We need the swinging plate that holds a glass syringe barrel in its groove.

Origin: the pivot stud, on the front face of the syringe holder; x right, z up. The holder's face runs from x = -4.5 to 20.5 mm. A second, identical stud stands at x = 16, z = 16 mm. Each has a 4 mm shank and, from 2.6 mm off the face, a head 6.6 mm across and 2.5 mm high, whose rim is chamfered by 0.7 mm on the side toward the holder. The barrel, 6.6 mm across, stands upright at x = 8 mm, just below the face. An M6 screw carried by the plate presses on it at z = 10.5 mm, with up to 40 N.

The plate swings to the left by 95°, and the barrel must then come straight out to the front. Users close it with a fingertip, with clean or gloved hands. Annual quantity 400.

The plate is a 25 mm square, 8 mm thick, milled from 6061 flat bar in two set-ups. It is then tumbled, to break all edges by 0.3 mm. Straight from the mill they are sharp, and where the slot runs out it leaves points of 34° and 38° that can cut a finger or a glove.

It turns on one stud and hooks under the other. Both pass through a 2.5 mm lip next to the holder, which leaves 0.1 mm of play under their heads. Above the lip the openings widen to 6.9 mm at the pivot and 7 mm at the hook, so the heads lie 3 mm below the front. The hook is an arc-shaped slot about the pivot, 4.2 mm wide in the lip, and it runs out through the plate's edge, so the plate simply swings off the second stud.

The pivot sits 4.5 mm from two edges, with the corner rounded to the same 4.5 mm. When the plate is open, nothing reaches past x = 4.5 mm, and the barrel's side is at 4.7 mm.

The pressing screw lies 1.8 mm off the line between the studs, a little past midway, so of its 40 N the pivot takes about 17 N and the second stud 23 N. The heads bear out to 2.6 mm from that line, so the plate does not tip. With its edge broken, the lip begins to bear 2.4 mm from a stud's axis, which leaves a ring 0.2 mm wide under each head; even on half of that ring, 23 N is only 15 N/mm². The 8 mm thickness gives its M6 thread full length.

The model, in build123d:

```python
"""Latch plate."""

from functools import cache
from build123d import *

RIGHT = (1, 0, 0)
FRONT = (0, -1, 0)
STANDING = (Align.CENTER, Align.CENTER, Align.MIN)
HEAD_X = -5  # x of the barrel's axis in the program's coordinates; "u" is measured from there
SHIELD_Y = -62
SHIELD_T = 4
SHIELD_FACE = SHIELD_Y - SHIELD_T
NEEDLE_Y = -78
BARREL_D = 6.6
HOLDER_W = 25
HOLDER_T = 16
HOLDER_FACE = SHIELD_FACE - HOLDER_T
LATCH_Z, LATCH_T, LATCH_PLAY, LATCH_LIP, LATCH_INSET, LATCH_OPEN = (260, 285), 8, 0.1, 2.5, 4.5, 95
LATCH_STUDS = [(LATCH_INSET - HOLDER_W / 2, LATCH_Z[0] + LATCH_INSET), (HOLDER_W / 2 - LATCH_INSET, LATCH_Z[1] - LATCH_INSET)]  # pivot and hook
LATCH_STUD_D = 4
LATCH_STUD_HEAD = (6.6, 2.5)
KNOB_Z = 275
KNOB_THREAD = 6


def head(u, y, z):
    return Vector(HEAD_X + u, y, z)


LATCH_AT = head(LATCH_STUDS[0][0], HOLDER_FACE - LATCH_PLAY, LATCH_STUDS[0][1])
KNOB_AT = head(0, NEEDLE_Y - BARREL_D / 2, KNOB_Z)


def facing(way, spots):
    return Locations(*[Plane(spot, z_dir=way).location for spot in spots])


def bore(d, depth, way, spots, mouth=0):
    with facing(way, spots):
        Cylinder(d / 2, depth, align=STANDING, mode=Mode.SUBTRACT)
        if mouth:
            Cone(d / 2 + mouth, d / 2, mouth, align=STANDING, mode=Mode.SUBTRACT)


def outline(plane, corners):
    """A sketch through corners (x, y) or (x, y, radius)."""
    with BuildSketch(plane) as sketch:
        Polygon(*[corner[:2] for corner in corners], align=None)
        for corner in corners:
            if len(corner) > 2:
                fillet(sketch.vertices().sort_by_distance(corner[:2])[0], corner[2])
    return sketch.sketch


@cache
def make_latch_plate():
    """It swings on one stud and hooks under the head of the other, whose chamfer leads it in.
    The origin lies on the pivot's axis at the plate's back, 0.1 mm in front of the holder's face; the front looks to -y.
    The plate is tumbled after milling, to break all edges by 0.3 mm; they are modelled sharp."""
    near, far, hook = -LATCH_INSET, HOLDER_W - LATCH_INSET, Vector(LATCH_STUDS[1]) - LATCH_STUDS[0]
    top = LATCH_Z[1] - LATCH_STUDS[0][1]
    face = outline(Plane.XZ, [(near, near, LATCH_INSET), (far, near, 1), (far, top, 1), (near, top, 1)])
    with BuildLine() as swing:
        CenterArc((0, 0), hook.length, Vector(RIGHT).get_angle(hook) - 0.2 - LATCH_OPEN, LATCH_OPEN)
    with BuildPart() as plate:
        extrude(face, LATCH_T, dir=FRONT)
        for width, floor in ((LATCH_STUD_D + 0.2, 0), (LATCH_STUD_HEAD[0] + 0.4, LATCH_LIP)):
            with BuildSketch(Plane.XZ.offset(floor)):
                SlotArc(swing.edge(), width)
                Circle(width / 2 - 0.05)
            extrude(amount=LATCH_T, dir=FRONT, mode=Mode.SUBTRACT)
        bore(KNOB_THREAD, LATCH_T, FRONT, [(KNOB_AT.X - LATCH_AT.X, 0, KNOB_Z - LATCH_AT.Z)])
    return plate.part


result = make_latch_plate()
```
